- Reduces the evaporator's first tube to the capillary that feeds it with R32. Both are copper, and both joints are brazed by torch.
- Datum: the tube's mouth, a socket of 7.1 mm bore and 6 mm deep, 7.8 mm outside.
- The capillary is 2.5 mm outside and comes in on the same axis. Its bend begins 12 mm out from the mouth.
- Design pressure: 50 bar.
- Cold and wet in use.
- 300 a year.

The gap between a 2.5 mm capillary and a 7.1 mm socket is far too wide for braze to fill, so a solid bush has to take it up. I turn it from copper rod, spigot first. Copper on copper brazes with phosphor-copper rod without flux.

The spigot is 7 mm across and 6 mm long, and fills the socket with 0.05 mm all round. A small chamfer leads it in. The head is 8 mm across, so it stops on the mouth's rim and sets the depth by itself.

A 2.6 mm bore runs right through. With the 4 mm head it gives the capillary a lap of 10 mm, and still leaves 8 mm of straight tube before its bend for the torch.

At 50 bar the pressure pushes on the bush with 5 x 39.6 = 198 N. Over the spigot's 132 mm² that is 1.5 MPa of shear, little for a brazed joint.

The part in CadQuery (millimetres):

```python
"""Feed bush."""

import cadquery as cq

BREAK = 0.4  # chamfer on turned ends
TUBE_D = 7
SOCKET = 6
LINE_D = TUBE_D
BRAZE_GAP = 0.05
CAPILLARY_D = 2.5
BUSH_HEAD_D, BUSH_HEAD = 8, 4

bore, spigot = CAPILLARY_D / 2 + BRAZE_GAP, LINE_D / 2
result = (
    cq.Workplane("XY")
    .circle(spigot)
    .extrude(-SOCKET)
    .faces("<Z")
    .edges()
    .chamfer(BREAK)
    .union(cq.Workplane("XY").circle(BUSH_HEAD_D / 2).extrude(BUSH_HEAD))
    .cut(cq.Workplane("XY", origin=(0, 0, -SOCKET)).circle(bore).extrude(SOCKET + BUSH_HEAD))
)
```
